Twelve separately wound teeth, locked side by side, form a servo motor's 50 mm long stator; design the sheet that one tooth is stacked from. Sizes run from the motor's axis and the tooth's centreline. The ten-pole rotor is 65 mm across its magnets and 65.5 mm over their band. A hot aluminium housing, bored 119.92 mm when cold, shrinks round the ring and must still grip at 100 °C. Each tooth carries 36 turns of 1.28 mm wire over 0.9 mm of insulation, with a 0.8 mm separator between coils. At the back, an 8.8 mm wide lead duct lies centrally with its underside at 55.5 mm, and a 3 mm guide pin reaches in to 57 mm, 9.5 mm to one side. The field alternates at up to 250 Hz; peak torque is 14.3 N m. We use 12 million sheets a year.

Twelve million sheets call for a stamping die. The 0.5 mm M400-50A strip carries bonding varnish, so the blanks leave the die as solid packs. The 67 mm bore leaves 1 mm to the magnets and 0.75 mm to the band.

The tooth is 10 mm wide, and half its flux turns each way into the yoke. That yoke is 7.4 mm deep at the joints and 4.7 mm under the duct's groove, where not quite all of the half flux passes. The groove is 9 mm wide and also holds the segment for winding. A 3.4 mm notch gives the guide pin 0.2 mm on each side.

A dovetail on one joint enters a socket on the other with 0.04 mm of play. Each sheet is 0.03 mm wider than its twelfth, so the ring closes at 120 + 12 × 0.03 / π = 120.11 mm: the joints meet firmly and the housing gets 0.19 mm of shrink.

CAD program (CadQuery, mm):

```python
"""Stator lamination. One sheet of a segment, its tooth along X, with a dovetail at one joint and its socket at the other."""

import math
import cadquery as cq

SLOTS = 12
LAMINATION_T = 0.5
SECTOR = 180 / SLOTS
STATOR_D = 120
STATOR_BORE = 67
JOINT_FIT = 0.03  # a segment is so much wider than its twelfth: the free ring measures 120.11, a shrink fit of 0.19, of which 0.08 is left at 100 C
TOOTH_W, TIP_U, YOKE_U, SLOT_MOUTH, SLOT_R = 10, 35.2, 50.8, 3, 0.5  # U: along a tooth, from the axis; V: across it
DOVETAIL_AT_R, DOVETAIL, DOVETAIL_PLAY = 56.2, (2.4, 3, 1.8), 0.04  # neck, head, depth
CHANNEL_W, CHANNEL_U, CHANNEL_R = 9, 55.5, 0.5  # the winder holds a segment by this groove; the top one takes the lead duct
NOTCH_W, NOTCH_V, NOTCH_U = 3.4, 9.5, 56.6


def polar(radius, angle):
    return (radius * math.cos(math.radians(angle)), radius * math.sin(math.radians(angle)))


def turned_by(point, angle):
    c, s = polar(1, angle)
    return (point[0] * c - point[1] * s, point[0] * s + point[1] * c)


def outline(points):
    """A sheet with a closed outline; a third number rounds that corner."""
    sheet = cq.Workplane("XY").polyline([p[:2] for p in points]).close().extrude(LAMINATION_T)
    for x, y, radius in (p for p in points if len(p) == 3):
        corner = cq.selectors.NearestToPointSelector((x, y, LAMINATION_T / 2))
        sheet = sheet.edges("|Z").edges(corner).fillet(radius)
    return sheet


def beside_joint(u, gap):
    """V of the point at u that lies so far inside a segment's joint."""
    return (u * math.sin(math.radians(SECTOR)) - gap) / math.cos(math.radians(SECTOR))


def dovetail(angle, play=0):
    neck, head, depth = DOVETAIL
    flank = [(neck / 2 + play, -1), (neck / 2 + play, 0), (head / 2 + play, depth + play, 0.3 + play)]
    return outline([(*turned_by((DOVETAIL_AT_R + side * x, y), angle), *r) for side in (1, -1) for x, y, *r in flank[::side]])


def groove(width, u, v):
    """A cutter with rounded corners, open to the rim."""
    return (
        cq.Workplane("XY")
        .box(CHANNEL_W, width, LAMINATION_T, centered=(False, True, False))
        .edges("|Z")
        .fillet(CHANNEL_R)
        .translate((u, v, 0))
    )


bore, rim = STATOR_BORE / 2 - 2, STATOR_D / 2 + 2
flank = [(bore, beside_joint(bore, SLOT_MOUTH / 2)), (TIP_U, beside_joint(TIP_U, SLOT_MOUTH / 2)), (TIP_U, TOOTH_W / 2, SLOT_R),
         (YOKE_U, TOOTH_W / 2, SLOT_R), *[(u, beside_joint(u, -JOINT_FIT / 2)) for u in (YOKE_U, rim)]]
sector = outline([(u, side * v, *r) for side in (-1, 1) for u, v, *r in flank[::-side]])
tongue, socket = dovetail(SECTOR), dovetail(-SECTOR, DOVETAIL_PLAY)
lamination = (
    cq.Workplane("XY")
    .circle(STATOR_D / 2)
    .circle(STATOR_BORE / 2)
    .extrude(LAMINATION_T)
    .intersect(sector)
    .union(tongue)
    .cut(socket)
    .cut(groove(CHANNEL_W, CHANNEL_U, 0))
    .cut(groove(NOTCH_W, NOTCH_U, NOTCH_V))
)

result = lamination
```
